- A folding drone arm is held where it is put by friction. This part lies between a bush that turns with the arm and a disc spring that must stand still.
- Datum: the pivot's axis.
- Bush, acetal: flat flange 24 mm across, with a raised rim 16.9 mm across and 0.4 mm high.
- Disc spring: 20 mm outside, pressing with 1,050 N at its outer edge.
- Height left between flange and spring: 0.5 mm.
- Fixed point to hold on to: an upright 6 mm pillar, 21.0 mm from the axis.
- Friction on this part: about 2 N m as the arm swings through 45 degrees.
- Damp and dust; no greasing in the field.
- Needed: 240 a year.

If the spring's edge rubbed on the acetal it would cut in, so a hard, smooth washer must take the sliding and must not turn. Spring-hard 301 strip, 0.5 mm thick, fills the height and doesn't rust. It is laser-cut and deburred, with no tool to pay for.

The disc is 24 mm across like the flange. Its 17 mm bore drops over the bush's rim, which centres it. Inside the flange's chamfer the ring that is left touches about 200 mm², so 1,050 N press on the acetal with about 5 MPa.

A tail reaches to the pillar and stops rotation: 2 N m at 21 mm is about 95 N, or 32 MPa on the edge of the hole. That hole is a slot, 7 mm along the tail and 6.3 mm across. The length takes up errors in the pillar's distance, and the close width keeps the shim from rocking. Straight tangents join the disc to the 11 mm tail end, so there is no notch between them.

The model, in CadQuery:

```python
"""Pivot shim."""

import math
import cadquery as cq

REAR_PIVOT = 68  # fold axis, from the hub's centre


def on_arm(heading, r, t=0):
    """The plan position r along an arm and t to its left."""
    c, s = math.cos(math.radians(heading)), math.sin(math.radians(heading))
    return (r * c - t * s, r * s + t * c)


ROOT_D = 30
BUSH_FLANGE_D = 24
SHIM_BORE = 17
SHIM_T = 0.5
SHIM_TAIL_D, SHIM_SLOT = 11, (7, 6.3)  # a shim's tail lies round a hub spacer: the bush turns on the shim, and the disc spring stands still
SPACER_D = 6
ROOT_REACH = (ROOT_D + SPACER_D) / 2
REAR_EYE = on_arm(315, REAR_PIVOT - 9, ROOT_REACH + 1)

reach = math.dist(REAR_EYE, on_arm(315, REAR_PIVOT))
lean = (BUSH_FLANGE_D - SHIM_TAIL_D) / 2 / reach

# where the straight flanks touch the flange and the tail
(hub_x, hub_y), (tail_x, tail_y) = [
    (x + lean * d / 2, math.sqrt(1 - lean ** 2) * d / 2)
    for x, d in ((0, BUSH_FLANGE_D), (reach, SHIM_TAIL_D))
]

result = (
    cq.Workplane("XY")
    .moveTo(hub_x, -hub_y)
    .lineTo(tail_x, -tail_y)
    .threePointArc((reach + SHIM_TAIL_D / 2, 0), (tail_x, tail_y))
    .lineTo(hub_x, hub_y)
    .threePointArc((-BUSH_FLANGE_D / 2, 0), (hub_x, -hub_y))
    .close()
    .moveTo(0, 0)
    .circle(SHIM_BORE / 2)
    .moveTo(reach, 0)
    .slot2D(*SHIM_SLOT)
    .extrude(SHIM_T)
)
```
